The right forearm of a toy robot is a barrel-shaped housing for a small picture projector, split lengthwise by an upright plane. You have the half that faces the body. Measure forward from the middle of the rear face.

At the rear, a 15.2 arm tube enters on the axis. Its collars leave a gap from 0.1 behind the face to 1.7 ahead of it, with a key between them that reaches 9 from the axis. At the front, the projector's bezel has a 24.6 rim that starts at 44.55 and a 13 mm sleeve, with a key on top 1.6 wide and 8 from the axis, that runs back through your front wall. Behind it the projector tube has a flange, 16.6 across, at 42.9, then is 10 at most. A trim strip on top has a foot, 2 thick and 6 long, centred 22 ahead, to be caught in the split. From 2 under the surface the foot is 10 long.

The outer half must show no joining hardware. The bezel may be pushed down with 30 N. 100,000 a year.

Everything in this arm is caught when the halves close, so the half is mostly walls in the right places. It is moulded in white ABS, 1.5 thick.

The rear wall fits between the tube's collars and is notched for its key, so the forearm can neither slide nor turn. The front wall lies between bezel rim and tube flange, in a gap of 1.65. Its 1° of draft leans it back, so at 1.5 thick it would take up 1.66, from its front at the split to its back beside the flange's edge. So this wall is thinned from inside to 1.35; it takes up 1.51 and has about 0.14 of play. The outer half's wall must be 1.35 too, or it takes the play away again; that is asked of its designer. Its 13.2 hole carries the sleeve, and a small notch sets the bezel upright. On top, half a slot takes the trim's foot with 0.1 to spare all round, and the foot's longer end can't pull out through it.

The screws go in from this side, where the body hides them. Two posts, 7.4 across, have wells for the heads and sockets for the outer half's noses. One stands 11 ahead and 9 above the axis, the other 29 ahead and 11 below, so both clear the projector tube.

The barrel swells to about 41 across. A raised plate, a hexagon stud and a groove all round give it its armour look. They all face the draw and need no slide. A solid stud would be about 4 thick in the middle and 6 at its front edge, so its face would sink and each shot would cool slowly. So it is hollowed from inside with its own taper, to a floor 18.3 from the split; that leaves 1.5 at its face and sides.

The part in build123d (millimetres):

```python
"""Right forearm inner."""

import math
from functools import cache
from build123d import *

CUT, KEEP = Mode.SUBTRACT, Mode.INTERSECT
LEFT, RIGHT = 1, -1
OUTER, INNER = 1, -1
WALL = 1.5
DRAFT = 1
PILOT_D, CLEAR_D, BOSS_D, WELL_D, WELL_BOSS_D = 1.85, 2.5, 4.8, 5, 7.4
SPIGOT_D, SPIGOT_H, WELL_FLOOR = 3.8, 1.2, 2.8
SHOULDER_X, SHOULDER_DIP, SHOULDER_RISE = 40.1, 11, 1.7
BALL_T = 20.8
TUBE_D = 15.2
WRIST = {LEFT: ((76, -20, -27), -5, 22, 8), RIGHT: ((-75.5, -17.5, -26), -8.5, 25, 0)}
FOREARM = {RIGHT: [(0, 0), (12.5, 0), (17.5, -5.5, 8), (20.7, -19, 25), (19.3, -33, 20), (12.8, -44.5, 2), (0, -44.5)],
           LEFT: [(0, 0), (12.5, 0), (17.5, -5.5, 8), (20.7, -19, 25), (19.3, -31, 12), (13.5, -40, 2), (0, -40)]}
FOREARM_SCREWS = {RIGHT: [(-11, 9), (-29, -11)], LEFT: [(-11, -9), (-30, 9)]}
FOREARM_PLATE = [(-7.5, -9.5, 1.5), (-7.5, 7, 1.5), (-21, 9, 3), (-21, -10.5, 3)]
FOREARM_SHORT_PLATE = [(-7, -8.5, 1.5), (-7, 7, 1.5), (-15.5, 8.3, 1.5), (-15.5, -9.5, 1.5)]
FOREARM_RIDGE = [(-6.5, 13), (-8.5, 21.4), (-22, 22.8), (-36.5, 19.8), (-39.5, 12)]
FIST = [(-34, 12), (-53, 11, 4), (-59, 5, 3), (-61.5, -10, 3.5), (-34, -12)]
FIST_X = {INNER: 14, OUTER: 4.4}
WEAPON_PEGS = [(-28, 0), (-50, 0)]
SLEEVE_D = 13
FRONT_WALL = 1.35  # it leans back by its draft, and needs play between bezel rim and tube flange


def spot(axis, u, v, h):
    return Vector({"x": (h, u, v), "y": (u, h, v), "z": (u, v, h)}[axis])


def both(half):
    """A whole outline from its half on the +u side."""
    whole = [*half, *((-c[0], *c[1:]) for c in half[::-1] if c[0])]
    return [c for k, c in enumerate(whole) if c[0] or whole[k - 1][1] != c[1] or whole[(k + 1) % len(whole)][1] != c[1]]


def oblong(u0, u1, v0, v1, radius=0):
    return [(u0, v0, radius), (u1, v0, radius), (u1, v1, radius), (u0, v1, radius)]


def grown(corners, by):
    """The outline, moved outward all round."""
    points = [Vector(c[0], c[1]) for c in corners]
    turn = math.copysign(1, sum(a.cross(b).Z for a, b in zip(points, points[1:] + points[:1])))
    out = []
    for k, corner in enumerate(corners):
        a, b = (points[k] - points[k - 1]).normalized(), (points[(k + 1) % len(points)] - points[k]).normalized()
        p = points[k] + Vector(a.Y + b.Y, -a.X - b.X) * (turn * by / (1 + a.dot(b)))
        radius = corner[2] if len(corner) > 2 else 0
        out.append((p.X, p.Y, radius and max(radius + by * turn * math.copysign(1, a.cross(b).Z), 0.1)))
    return out


def edges_round(points, radii):
    """Lines through the points and arcs at their corners, as a closed chain."""
    runs = []
    for k, (p, radius) in enumerate(zip(points, radii)):
        a, b = (points[k - 1] - p).normalized(), (points[(k + 1) % len(points)] - p).normalized()
        half = math.radians(a.get_angle(b)) / 2
        cut = radius / math.tan(half)
        runs.append((p + a * cut, p + (a + b).normalized() * (radius / math.sin(half) - radius), p + b * cut) if radius else (p,))
    edges = []
    for run, after in zip(runs, runs[1:] + runs[:1]):
        if len(run) > 1:
            edges.append(Edge.make_three_point_arc(*run))
        edges.append(Edge.make_line(run[-1], after[0]))
    return edges


def prism(axis, corners, start, end, draft=DRAFT, grow=0):
    """An outline drawn at start and extruded to end. It narrows by the draft on its way, or widens if that is negative."""
    rings = [grown(corners, grow), grown(corners, grow - abs(end - start) * math.tan(math.radians(draft)))]
    low, high = (edges_round([spot(axis, u, v, h) for u, v, _ in ring], [c[2] for c in ring]) for ring, h in zip(rings, (start, end)))
    sides = [Face(Wire.make_polygon([a @ 0, a @ 1, b @ 1, b @ 0])) if a.geom_type == GeomType.LINE else Shell.make_loft([Wire([a]), Wire([b])], True).face() for a, b in zip(low, high)]
    return Solid(Shell([Face(Wire(low)), *sides, Face(Wire(high))]))


def rod(axis, at, d, start, end, draft=0.5):
    """A round pin or hole, d across at start, with draft like a prism."""
    plane = Plane(spot(axis, *at, start), z_dir=spot(axis, 0, 0, end - start))
    length = abs(end - start)
    return Solid.make_cone(d / 2, d / 2 - length * math.tan(math.radians(draft)), length, plane) if draft else Solid.make_cylinder(d / 2, length, plane)


def turned(axis, profile, at=(0, 0), grow=0):
    """A profile of corners (r, h) or (r, h, radius), revolved. Its seam lies between the partings."""
    ring = [(r * bool(c[0]), h, radius) for c, (r, h, radius) in zip(profile, grown(profile, grow))]
    points = [spot(axis, at[0] + r * 0.6, at[1] - r * 0.8, h) for r, h, _ in ring]
    return Solid.revolve(Face(Wire(edges_round(points, [c[2] for c in ring]))), 360, Axis(spot(axis, *at, 0), spot(axis, 0, 0, 1)))


def beyond(axis, side, parting=0):
    """All that lies on one side of a parting plane."""
    return prism(axis, oblong(-300, 300, -300, 300), parting, parting + side * 300, 0)


def pilot(axis, at, side, parting, depth):
    return rod(axis, at, PILOT_D + 0.05, parting - side * 2, parting + side * depth)


def screw_post(axis, at, side, parting=0):
    """The tube that takes a tapping screw. It runs up to the shell's inner face."""
    return rod(axis, at, BOSS_D, parting, parting + side * 40, -0.5) - pilot(axis, at, side, parting, 41)


def spigot(axis, at, side, parting=0):
    """A post's nose, which locates the other half."""
    return rod(axis, at, SPIGOT_D, parting + side * 0.5, parting - side * SPIGOT_H) - pilot(axis, at, side, parting, 1)


def well_post(axis, at, side, parting=0):
    return rod(axis, at, WELL_BOSS_D, parting, parting + side * 40, -0.5)


def well(axis, at, side, parting=0):
    """The screw's well, its clearance hole and the socket for the other half's spigot."""
    steps = [(0, -1), (SPIGOT_D / 2 + 0.1, -1), (SPIGOT_D / 2 + 0.08, SPIGOT_H + 0.1), (CLEAR_D / 2, SPIGOT_H + 0.1), (CLEAR_D / 2, WELL_FLOOR), (WELL_D / 2, WELL_FLOOR), (WELL_D / 2 + 0.6, 45), (0, 45)]
    return turned(axis, [(r, parting + side * h) for r, h in steps], at)


def raised(skin, axis, outlines, side, parting=0, draft=DRAFT):
    """Panels: what lies of a larger skin inside the outlines."""
    stencil = beyond(axis, side, parting - side * 2) - [prism(axis, corners, parting + side * 42, parting - side * 3, -draft, -0.3 * draft) for corners in outlines]
    return skin - stencil


SHOULDER_TILT = Pos(SHOULDER_X, 0, SHOULDER_RISE) * Rot(0, SHOULDER_DIP, 0)
BALL = (SHOULDER_TILT * Pos(BALL_T, 0, 0)).position


def forearm_place(hand):
    at, yaw, pitch, roll = WRIST[hand]
    return Pos(at) * Rot(0, 0, yaw) * Rot(pitch, 0, 0) * Rot(0, roll, 0)


@cache
def tube_plane(hand):
    """The arm tube's parting: through its ball and the forearm's axis, along which its x runs."""
    ball, wrist = Vector(hand * BALL.X, 0, BALL.Z), forearm_place(hand)
    ahead = (wrist * Pos(0, -1, 0)).position - wrist.position
    return Plane(ball, x_dir=ahead, z_dir=ahead.cross(wrist.position - ball))


def keyed(at, axis, partings, radius, start, end):
    """A key with a corner on each of the partings that it is moulded in or trapped by."""
    plane = Plane(at + axis * start, x_dir=partings[0], z_dir=axis)
    other = plane.to_local_coords(plane.origin + partings[1])
    turn = math.atan2(other.Y, other.X) % math.pi
    angles = sorted([0, turn, *([(turn + math.pi) / 2] if turn < 1.3 else [turn / 2] if turn > 1.85 else [])])
    corners = [plane.from_local_coords((radius * math.cos(a + half), radius * math.sin(a + half))) for half in (0, math.pi) for a in angles]
    return Solid.extrude(Face(Wire.make_polygon(corners)), axis * (end - start))


def wrist_key(hand, grow=0):
    """In the arm's frame."""
    plane, wrist = tube_plane(hand), forearm_place(hand)
    return keyed(wrist.position, plane.x_dir, (plane.y_dir, Plane(wrist).z_dir), 9 + grow, -0.5, WALL + 0.8)


def hexagon(across):
    """With two corners on the v axis."""
    return [(across / math.sqrt(3) * math.sin(k * math.pi / 3), across / math.sqrt(3) * math.cos(k * math.pi / 3)) for k in range(6)]


@cache
def forearm_skin(hand, grow=0):
    return turned("y", FOREARM[hand], grow=grow)


def forearm_bounds(hand, side, grow=0):
    """The half on that side, with draft on the flat ends."""
    return prism("x", oblong(FOREARM[hand][-1][1], 0, -30, 30), -side * bool(grow), side * 30, DRAFT, grow)


def fist(side, grow=0):
    high, foot = FIST_X[side] + grow, -side * bool(grow)
    return prism("x", FIST, foot, side * high, 2, grow) & prism("x", FIST, side * (high - 8), side * (high + 0.5), 45, grow + 6 * (side == INNER) + 8 * (side == OUTER)).fuse(beyond("x", -side, side * (high - 8)))


def forearm_room(hand, side, grow=-WALL):
    """side: toward +x or -x."""
    room = forearm_skin(hand, grow) & forearm_bounds(hand, side, grow)
    return room + (fist(side, grow) if hand == LEFT else prism("x", FOREARM_RIDGE, -side, side * (4.6 + grow), 12, grow))


def bezel_key(grow=0):
    """It clocks the bezel in the forearm, and the tube in the bezel."""
    end = FOREARM[RIGHT][-1][1]
    return prism("y", oblong(-0.8, 0.8, SLEEVE_D / 2 - 0.8, 8), end - 0.3 - 5 * grow, end + WALL + 1.4 + 9 * grow, 0, grow)


def forearm_ports(hand):
    ports = [wrist_key(hand, 0.1).moved(forearm_place(hand).inverse()), rod("y", (0, 0), TUBE_D + 0.25, 1, -3, 0)]
    if hand == RIGHT:
        ports += [rod("y", (0, 0), SLEEVE_D + 0.2, -41, -46, 0), prism("x", oblong(-25.1, -18.9, 19, 25), -1.1, 1.1, 0), bezel_key(0.1)]
    return ports


def weapon_sockets():
    return [rod("x", at, 2.9, x, 30, 0) for at, x in zip(WEAPON_PEGS, (16, 2))]


hand = RIGHT
side = LEFT

inner, end = side != hand, FOREARM[hand][-1][1]
posts = [(well_post if inner else screw_post)("x", at, side) for at in FOREARM_SCREWS[hand]]
stud = [(end + 8.5 + z, y) for y, z in hexagon(13)]
with BuildPart() as half:
    add(forearm_skin(hand))
    if hand == RIGHT or inner:
        add(raised(forearm_skin(hand, 1), "x", [FOREARM_PLATE], side))
        add(prism("x", stud, side * 12, side * 19.8, 20))  # hexagon stud
    else:
        add(raised(forearm_skin(hand, 1), "x", [FOREARM_SHORT_PLATE], side))
    add(forearm_skin(hand, 1.2 if hand == LEFT else 0.7) & prism("z", both([(0, -8), (7, -8), (7.5, -24), (5, -36), (0, -36)]), 10, 30, 0))  # top plate
    add(prism("x", oblong(end + 15.5, end + 16.2, -26, 26), -side, side * 25, -0.5) - forearm_skin(hand, -0.35), mode=CUT)  # groove all round
    add(forearm_bounds(hand, side), mode=KEEP)
    add(fist(side) if hand == LEFT else prism("x", FOREARM_RIDGE, 0, side * 4.6, 12))
    if hand == LEFT and inner:
        add(prism("x", [(-35, 8), (-36.5, 14.8, 2.5), (-48.5, 14.8, 5), (-54.5, 7)], 0, side * 9, 13))  # thumb
        add([prism("x", oblong(-64, -44, z - 0.3, z + 0.3), -side, side * 16, -0.5) - fist(side, -0.4) for z in (-5, 0.5, 6)], mode=CUT)  # fingers
    add(forearm_room(hand, side) - posts, mode=CUT)
    add(rod("y", (0, 0), 23, end, end + 2, 0) & forearm_bounds(hand, side, -FRONT_WALL), mode=CUT)  # thins the front wall
    add(prism("x", stud, side * 12, side * 18.3, 20, -1.6), mode=CUT)  # hollows the stud; its sloping sides stay 1.5 thick
    add(forearm_ports(hand), mode=CUT)
    if inner:
        add([well("x", at, side) for at in FOREARM_SCREWS[hand]], mode=CUT)
    else:
        add([spigot("x", at, side) for at in FOREARM_SCREWS[hand]])
    if hand == LEFT and not inner:
        add(weapon_sockets(), mode=CUT)

result = half.part
```
